This is the part that a ten-year-old pulls with two fingers to brake a race bike.

- Datum: its pivot, a 5 mm pin across a 6 mm slot in the bracket. The bar's axis is 29 mm behind the pivot.
- The slot's floor, 9 mm inboard of the pivot, is the rest stop.
- The brake wire ends in a barrel 7 mm in diameter and 6 mm long, held 38 mm ahead of the pivot. The wire runs off inboard, parallel to the bar, and must be replaceable without taking out the pin.
- The fingers pull towards the bar, about 60 mm outboard of the pivot, with up to 120 N.
- At least 15 mm of wire must be drawn before the blade meets the 28 mm grip.
- 3,000 a year; falls are common.

The 120 N pull at 60 mm puts 120 × 60 / 38 = 190 N into the wire. Forged 6061 carries this easily, and forging gives the fingers a rounded bar without much machining.

Round the pivot the blade is a plate, milled on one face to 5.7 mm so that it runs in the 6 mm slot. Its heel lies against the slot's floor at rest. The finger bar is 11 mm thick, reaches 80 mm outboard and curves away from the grip towards its tip. That leaves room for 20 mm of wire, a swing of about 30°.

The pivot hole is 5.2 mm and the barrel's hole 7.2 mm, so both turn freely. From the barrel's hole a 2.5 mm opening runs forwards to the edge, and a 2 mm slit runs inboard. A new wire drops in through the opening and swings round into the slit, and the pin stays where it is.

CAD program (CadQuery, mm):

```python
"""Lever blade."""

from math import cos, radians, sin
import cadquery as cq

DRAFT, STOCK = 3.5, 1  # of the forgings


def polar(r, angle):
    return r * cos(radians(angle)), r * sin(radians(angle))


def rounded(corners):
    """A flat outline from corners (x, y, radius)."""
    points = [c[:2] for c in corners]
    sketch = cq.Sketch().polygon(points + points[:1])
    for x, y, r in corners:
        if r:
            sketch = sketch.reset().vertices(cq.selectors.NearestToPointSelector((x, y, 0))).fillet(r)
    return sketch.reset()


def drafted(outline, up, down, edge):
    """A forged body: the face drawn up and down from the parting plane, with draft and round edges."""
    upper, lower = [
        cq.Workplane("XY").placeSketch(outline).extrude(height, taper=DRAFT).faces(">Z").edges().fillet(edge)
        for height in (up, down)
    ]
    return upper.union(lower.mirror("XY"))


LEVER_ARM = 38
LEVER_PIVOT = (13, 29)
BLADE_T = 5.7
SLOT_FLOOR = 4
SLOT_CUTTER = 50
BLADE_FACED, WIRE_SLIT, WIRE_ENTRY = 10, 2, 2.5  # the wire drops in through the entry, and swings round in the slit
SLIT_X, SLIT_Y = polar(SLOT_CUTTER / 2, 150)
WIRE_SLIT_AT = (SLIT_X, LEVER_ARM + SLIT_Y, 0)
BLADE_HOLES = [((0, 0, BLADE_T / 2), 5.2), ((0, LEVER_ARM, BLADE_T / 2), 7.2)]


def blade_forging():
    heel = SLOT_FLOOR - LEVER_PIVOT[0]
    blade = drafted(rounded([(-6, -6.5, 5), (7, -6.5, 5), (12, 19, 8), (28, 22.5, 2), (28, 27.5, 2), (14, 32, 8), (7, LEVER_ARM + 7, 6),
                             (-7, LEVER_ARM + 7, 6), (heel, 19, 5), (heel, 7, 5)]), BLADE_T / 2 + STOCK, BLADE_T / 2, 0.8)
    arm = drafted(rounded([(19, 19.5, 3), (58, 22, 50), (80, 31, 3), (77, 37.5, 3), (57, 29, 40), (19, 31, 3)]), 5.5, 5.5, 2)  # 20 of wire before it meets the grip
    return blade.union(arm)


part = (
    blade_forging()
    .cut(cq.Workplane("XY", origin=(0, 0, BLADE_T / 2)).box(2 * BLADE_FACED, 90, 3, centered=(True, True, False)))
    .cut(cq.Workplane("XY", origin=WIRE_SLIT_AT).cylinder(WIRE_SLIT, SLOT_CUTTER / 2))
    .cut(cq.Workplane("XY", origin=(0, LEVER_ARM, -WIRE_SLIT / 2)).box(WIRE_ENTRY, 10, BLADE_T, centered=(True, False, False)))
)
for at, d in BLADE_HOLES:
    part = part.cut(cq.Workplane("XY", origin=at).circle(d / 2).extrude(-7))

result = part
```
